- A ring on a gear shaft that keeps a pressed-on wheel at its distance from a taper bearing.
- Bearing side: end face of the inner ring, flat from 36 to 44 mm diameter. The bearing's outer ring stands 1.25 mm proud of it and opens to 55 mm.
- Wheel side: hub face, flat from 35 to 50 mm, 4 mm from the bearing's face.
- Shaft: 35.012 mm for the first 3 mm from the bearing, then a step down to 32 mm.
- Load: about 25 kN once, when the wheel is pressed home against it; in service about 1.5 kN of gear thrust.
- Gear oil; turns with the shaft.
- One per unit, 3,000 a year.

Without the ring the wheel would stop on the shaft's own step, which is only 1.5 mm high and chamfered. The ring gives it a full face instead, and passes the thrust through the bearing's inner ring to the shaft's shoulder behind it.

Its length is the 4 mm gap. The outside is 43 mm: inside the 44 mm land of the bearing's inner ring, and so clear of the outer ring that stands proud around it. The bore is 35.1 mm, which slides over the ground seat by hand yet stays centred.

Pressing the wheel home is the worst load: 25 kN on 485 mm2 is 52 MPa, so mild steel is enough and nothing needs hardening.

It is turned from tube, as most of the bore is there already. What matters is that both faces are parallel, since they set the wheel square.

The part in build123d (millimetres):

```python
"""Pinion spacer."""

from collections import namedtuple
from build123d import *

STAGE_2 = (2, 26, 55, 0)
TAPERS = {"30211": (55, 100, 22.75, 21, 18), "30308": (40, 90, 25.25, 23, 20), "32207": (35, 72, 24.25, 23, 19), "30205": (25, 52, 16.25, 15, 13)}
HUB_KEY = (10, 8, 28, 5, 3.3)
THIRD_CONE_Y = (82, 137)
Wheel = namedtuple("Wheel", "stage hand bore key hub_d hub rim web")
SECOND_WHEEL = Wheel(STAGE_2, 1, 32, HUB_KEY, 50, (164, 198), (172, 196), 10)


def cone_end(name, y, way=1):
    return y + way * TAPERS[name][3]


SPACER_SHORT = (35.1, 43, SECOND_WHEEL.hub[0] - cone_end("32207", THIRD_CONE_Y[1]))


def turned(profile, rounds=()):
    """A body of revolution about z through (r, z) points; rounds are (index, radius)."""
    with BuildPart() as body:
        with BuildSketch(Plane.XZ) as section:
            Polygon(*profile, align=None)
            for index, radius in rounds:
                fillet(section.vertices().sort_by_distance(profile[index])[0], radius)
        revolve(axis=Axis.Z)
    return body.part


def ring(bore, outside, width):
    return turned([(bore / 2, 0), (outside / 2, 0), (outside / 2, width), (bore / 2, width)])


result = ring(*SPACER_SHORT)
```
